- Sits between the metal middle and the moulded base of a splash-proof servo, and locates the control board.
- Datum: centre of the 40 x 20 mm body, base's rim at z = 0. The metal case's flat lower face is at z = 1.9, with a pocket 17.2 mm wide over the board.
- Seal rings: 33.5 x 0.6 mm against the metal, 33 x 0.9 mm against the base.
- At x = 20 the lead's rubber grommet fills a notch in the base's rim, 7.3 mm wide, and is squeezed against this part and the lower ring.
- Motor at x = -10.3: 16 mm across down to z = 1.1, then a 15.4 mm cap that passes right through.
- Board: z = 0 to 1, x = -1.2 to 18, 16 mm wide, but 10 mm wide beyond x = 15. A foam pad pushes it upward.
- Four 2 mm clamping screws at x = ±17.2, y = ±7.2. Each has a seal ring of its own under its head, in the base.
- Two pegs on the base, 1.4 mm across and 0.8 mm high, at x = -2.9, y = ±7.
- 50,000 a year.

Two seals, a motor and a board share 1.9 mm of height, which calls for a stiff moulding: PA6-GF30.

Each face has a groove for its ring. The depths are 0.43 and 0.65 mm, so both cords are squeezed 28%. The grooves must pass outside the screws, which leaves outer lips of only about 0.5 mm above and 0.34 mm below. The lower one is a weak spot. Three places inside the grooves are thinner still: 0.22 mm between each screw hole and the lower groove, 0.28 mm between the step in the motor's hole and the lower groove, and 0.3 mm between the motor's hole and the upper one. The first mouldings must show that all of these fill.

The motor's hole is 16.2 mm at the top and steps in to 15.7 mm round the cap. That step keeps 0.37 mm of wall between the hole and the lower groove at the case's end, and 0.28 mm from its own corner to the groove's top edge. A straight hole would leave 0.12 mm.

The board drops into a window with 0.1 mm of play all round. Four lugs overhang its edges by 0.7 mm and take the pad's push. They rise 1.2 mm into the metal case's pocket, 17.0 mm over their outsides, and so locate the frame across its width. Lengthwise the motor and the screws locate it, with 0.1 mm of play a side.

The part in FreeCAD (millimetres):

```python
"""Board frame. Heights count from the case's floor: the base's rim, z = 0 in the brief, is at z = 5.3 here."""

import math
import FreeCAD as App
import Part
from FreeCAD import Vector

CASE_L, CASE_W, CASE_R = 40, 20, 1  # fits the 40 x 20 opening of a standard servo mount
BASE_TOP = 5.3
FRAME_TOP = 7.2
DRAFT = 1
FINE_DRAFT = 0.6  # on the outside and in the motor's hole
SCREW_X, SCREW_Y = 17.2, 7.2  # four case screws
SCREW_HOLE = 2.2
CORNERS = [(sx * SCREW_X, sy * SCREW_Y) for sx in (-1, 1) for sy in (-1, 1)]
SEAM_WALL = 1.3
SEAM_GROOVE_W = 0.76
SEAM_GROOVE_H = 0.43
BASE_SEAM_WALL = 1.48
BASE_GROOVE_W = 1.12
BASE_GROOVE_H = 0.65
SEAM_R = 1  # at the inner walls' corners
STAGES = [(0.3, 10, 50, 0.4), (0.3, 11, 49, 0.5), (0.4, 10, 35, 0.4), (0.5, 12, 32, 0.3)]  # module, pinion, wheel, shift
CENTRES = [module * (pinion + wheel) / 2 for module, pinion, wheel, shift in STAGES]
OUTPUT_X = 9.7
CENTRE_X = OUTPUT_X - CENTRES[3]
MOTOR_X = CENTRE_X - CENTRES[0]
PILOT_PLAY = 0.1
MOTOR_L = 20
MOTOR_Z = 24.4
MOTOR_BORE = 16.2
MOTOR_CAP_D, MOTOR_CAP_L, MOTOR_CAP_PLAY = 15.4, 2, 0.2
MIDDLE_WALL = 1.4
BOARD_X0, BOARD_X1, BOARD_W, BOARD_T, BOARD_NOTCH, BOARD_PLAY = -1.2, 18, 16, 1, (15, 5), 0.1
FRAME_LUG_X, FRAME_LUG_L, FRAME_LUG_IN, FRAME_LUG_H = (2.5, 11.5), 2.5, 7.3, 1.2
BASE_SPIGOT_D = 1.4
PEG_X, PEG_Y = -2.9, 7


def slope(degrees):
    return math.tan(math.radians(degrees))


def rounded(length, width, radius, z, at=(0, 0)):
    dx, dy = length / 2 - radius, width / 2 - radius
    arcs = []
    for sx, sy, start in ((1, 1, 0), (-1, 1, 90), (-1, -1, 180), (1, -1, 270)):
        circle = Part.Circle(Vector(at[0] + sx * dx, at[1] + sy * dy, z), Vector(0, 0, 1), radius)
        arcs.append(Part.ArcOfCircle(circle, math.radians(start), math.radians(start + 90)))
    edges = []
    for i, arc in enumerate(arcs):
        edges.append(arc.toShape())
        edges.append(Part.LineSegment(arc.EndPoint, arcs[(i + 1) % 4].StartPoint).toShape())
    return Part.Wire(edges)


def drawn(length, width, radius, z0, z1, draft=0, at=(0, 0)):
    """A rounded rectangle drawn out from z0 up or down to z1, narrowing by the draft."""
    outline = rounded(length, width, radius, z0, at)
    if draft == 0:
        return Part.Face(outline).extrude(Vector(0, 0, z1 - z0))
    by = abs(z1 - z0) * slope(draft)
    end = rounded(length - 2 * by, width - 2 * by, radius - by, z1, at)
    return Part.makeLoft([outline, end], True, True)


def inset(by, radius, z0, z1, draft=0):
    """The case's outline, set in all round and drawn out from z0 to z1."""
    return drawn(CASE_L - 2 * by, CASE_W - 2 * by, radius, z0, z1, draft)


def post(at, d, z0, z1, draft=FINE_DRAFT):
    """A round boss or core pin, d across at z0, narrowing toward z1."""
    height = abs(z1 - z0)
    base, axis = Vector(at[0], at[1], z0), Vector(0, 0, z1 - z0)
    if draft == 0:
        return Part.makeCylinder(d / 2, height, base, axis)
    return Part.makeCone(d / 2, d / 2 - height * slope(draft), height, base, axis)


def seam_groove(z0, z1, width=SEAM_GROOVE_W, wall=SEAM_WALL):
    outer = inset(wall - width, SEAM_R + width, z0, z1)
    return outer.cut(inset(wall, SEAM_R, z0, z1))


def board_opening(play=0):
    x, y = BOARD_NOTCH
    half = [(BOARD_X0 - play, BOARD_W / 2 + play), (x + play, BOARD_W / 2 + play), (x + play, y + play), (BOARD_X1 + play, y + play)]
    points = [Vector(px, -py, BASE_TOP) for px, py in half] + [Vector(px, py, BASE_TOP) for px, py in reversed(half)]
    outline = Part.makePolygon(points + points[:1])
    body = Part.Face(outline).extrude(Vector(0, 0, FRAME_TOP - BASE_TOP))
    return body.makeFillet(1, [e for e in body.Edges if e.BoundBox.ZLength > 1])


def motor_opening():
    """The frame's hole for the motor, stepped down round its end cap."""
    step_z = MOTOR_Z - MOTOR_L + MOTOR_CAP_L - MOTOR_CAP_PLAY
    bore = post((MOTOR_X, 0), MOTOR_BORE, FRAME_TOP, step_z)
    return bore.fuse(post((MOTOR_X, 0), MOTOR_CAP_D + 0.3, step_z, BASE_TOP))


ledge = BASE_TOP + BOARD_T
frame = inset(0, CASE_R, FRAME_TOP, BASE_TOP, FINE_DRAFT)
frame = frame.cut(seam_groove(FRAME_TOP - SEAM_GROOVE_H, FRAME_TOP))
frame = frame.cut(seam_groove(BASE_TOP, BASE_TOP + BASE_GROOVE_H, BASE_GROOVE_W, BASE_SEAM_WALL))
frame = frame.cut(board_opening(BOARD_PLAY))
frame = frame.cut(motor_opening())
# Four lugs: the board bears under them, and they pilot in the middle case
lug_out = CASE_W / 2 - MIDDLE_WALL - PILOT_PLAY
lugs = []
for x in FRAME_LUG_X:
    for side in (-1, 1):
        at = (x, side * (lug_out + FRAME_LUG_IN) / 2)
        lugs.append(drawn(FRAME_LUG_L, lug_out - FRAME_LUG_IN, 0.3, ledge, FRAME_TOP + FRAME_LUG_H, DRAFT, at))
frame = frame.multiFuse(lugs).removeSplitter()
for at in CORNERS:
    frame = frame.cut(post(at, SCREW_HOLE, BASE_TOP, FRAME_TOP, 0))
for side in (-1, 1):
    frame = frame.cut(post((PEG_X, side * PEG_Y), BASE_SPIGOT_D + 0.1, BASE_TOP, FRAME_TOP, 0))

result = frame
Part.show(result)
```
